Design the piece that seals on the goods in a robot's vacuum gripper, 20,000 a year. It hangs from a metal spigot and seals on it without glue. Measured down from the spigot's seat, an 8 mm stem runs to 4.7 mm, a square-backed bead of 9.6 mm follows, and a cone ends at 7.5 mm diameter, 6.5 mm down. A stiff ring, 12 mm inside, 14 mm outside and 2 mm high, its bore's edges rounded to 0.3 mm, must be held round the neck with its top 2 mm below the seat. The room is a 36 mm circle, 12 mm deep. At -60 kPa the piece must hold 23.5 N, and at -90 kPa 20 N sideways on dry goods, without drawing thin sheet out of flat. It must stay on at 45 N, yet change by hand. It must also seal on domes of 50 mm radius. Expect -40 to +110 °C, ozone and light oil.

23.5 N at 60 kPa needs a sealed circle of 22.4 mm. A 32 mm lip leaves room for a sealing band nearly 5 mm wide, sloped at 22 degrees. Chloroprene of 50 Shore A suits the ozone and oil, and it is compression moulded with slides for the waist.

After 2 mm of travel, twelve pads land on the goods. They keep sheet flat and carry side load by friction, while 1.5 mm channels spread the vacuum. The pads rise from 2.0 mm above the lip plane outside to 2.7 mm inside; level ones would touch a 50 mm dome before the lip sealed.

The 7.6 mm bore grips the stem with 5% stretch, and a 9.3 mm pocket takes the bead. The 12 mm waist holds the ring, so a pull must force the 2.2 mm neck wall through the 1.2 mm between bead and ring. Rounded waist corners spare the rubber where it is stretched.

CAD program (CadQuery, mm):

```python
"""Suction cup. Heights run up from the free lip's plane, z = 0; the spigot's seat lies at z = 10.2."""

from math import radians, tan
import cadquery as cq

lip_d = 32.0
lip_edge = 0.6
lip_land = 0.25  # the flat that the free lip stands on
foot_d, foot_z = 24.5, 2.5  # where the thin lip meets the shoulder
step_d, step_z = 23.0, 3.4
flank_angle = 30.0
blend_d = 18.0  # the flank curves up from here to the land
land_d, land_z = 16.0, 6.2
waist_d = 12.0  # as moulded; the stem stretches it tight into the ring
collar_d, collar_h = 14.5, 2.0
ring_h = 2.0
ring_round = 0.3  # keeps the ring from cutting the rubber
seat_z = land_z + ring_h + collar_h  # the spigot's seat
seal_angle = 22.0  # the sealing band under the lip
neck_bore, neck_l = 7.6, 4.5  # moulded 5% under the stem, so that it seals
neck_lead = 0.5
pocket_d, pocket_h = 9.3, 1.0  # takes the bead
stroke = 2.0  # travel until the cleats' outer ends, their lowest points, touch flat goods
cleats = 12
cleat_d, cleat_h = 20.0, 0.5  # outer end, and the channels' depth there
throat_d, throat_z = 13.0, 3.3  # mouth of the funnel, where the channels end
cleat_rise = 0.7  # toward the throat, so that a dome of 40 mm radius meets the lip first
channel_w = 1.5
spigot_round = 0.25
heel_r = lip_d / 2 - lip_land
root_r = heel_r - stroke / tan(radians(seal_angle))  # the band ends level with the cleats, and the lip bends there

flank = radians(flank_angle)
blend = (blend_d / 2, step_z + (step_d - blend_d) / 2 * tan(flank))
ledge_z = seat_z - neck_l

# cleats: a ring of pads with channels between them; their faces come level as the vacuum draws the shoulder down
channels = (
    cq.Workplane("XY")
    .polarArray(cleat_d / 2, 0, 360, cleats)
    .rect(cleat_d / 2, channel_w)
    .extrude(step_z)
)
pads = (
    cq.Workplane("XZ")
    .moveTo(throat_d / 2, stroke + cleat_rise)
    .lineTo(cleat_d / 2, stroke)
    .lineTo(cleat_d / 2, step_z)
    .lineTo(throat_d / 2, step_z)
    .close()
    .revolve(360, (0, 0), (0, 1))
    .cut(channels)
)

# the corners that the load stretches are rounded
wall = (
    cq.Workplane("XZ")
    # lip, step and shoulder
    .moveTo(heel_r, 0)
    .lineTo(lip_d / 2, 0)
    .lineTo(lip_d / 2, lip_edge)
    .lineTo(foot_d / 2, foot_z)
    .lineTo(step_d / 2, step_z)
    .lineTo(*blend)
    .tangentArcPoint((land_d / 2, land_z), relative=False)
    # land, waist and collar
    .lineTo(waist_d / 2 + ring_round, land_z)
    .tangentArcPoint((-ring_round, ring_round))
    .lineTo(waist_d / 2, land_z + ring_h - ring_round)
    .tangentArcPoint((ring_round, ring_round))
    .lineTo(collar_d / 2, land_z + ring_h)
    .lineTo(collar_d / 2, seat_z)
    # neck bore, and the step that the bead catches behind
    .lineTo(neck_bore / 2 + neck_lead, seat_z)
    .lineTo(neck_bore / 2, seat_z - neck_lead)
    .lineTo(neck_bore / 2, ledge_z)
    .lineTo(pocket_d / 2 - spigot_round, ledge_z)
    .tangentArcPoint((spigot_round, -spigot_round))
    # funnel, channel floor and sealing band
    .lineTo(pocket_d / 2, ledge_z - pocket_h)
    .lineTo(throat_d / 2, throat_z)
    .lineTo(cleat_d / 2, stroke + cleat_h)
    .lineTo(root_r, stroke)
    .close()
    .revolve(360, (0, 0), (0, 1))
)

result = pads.union(wall)
```
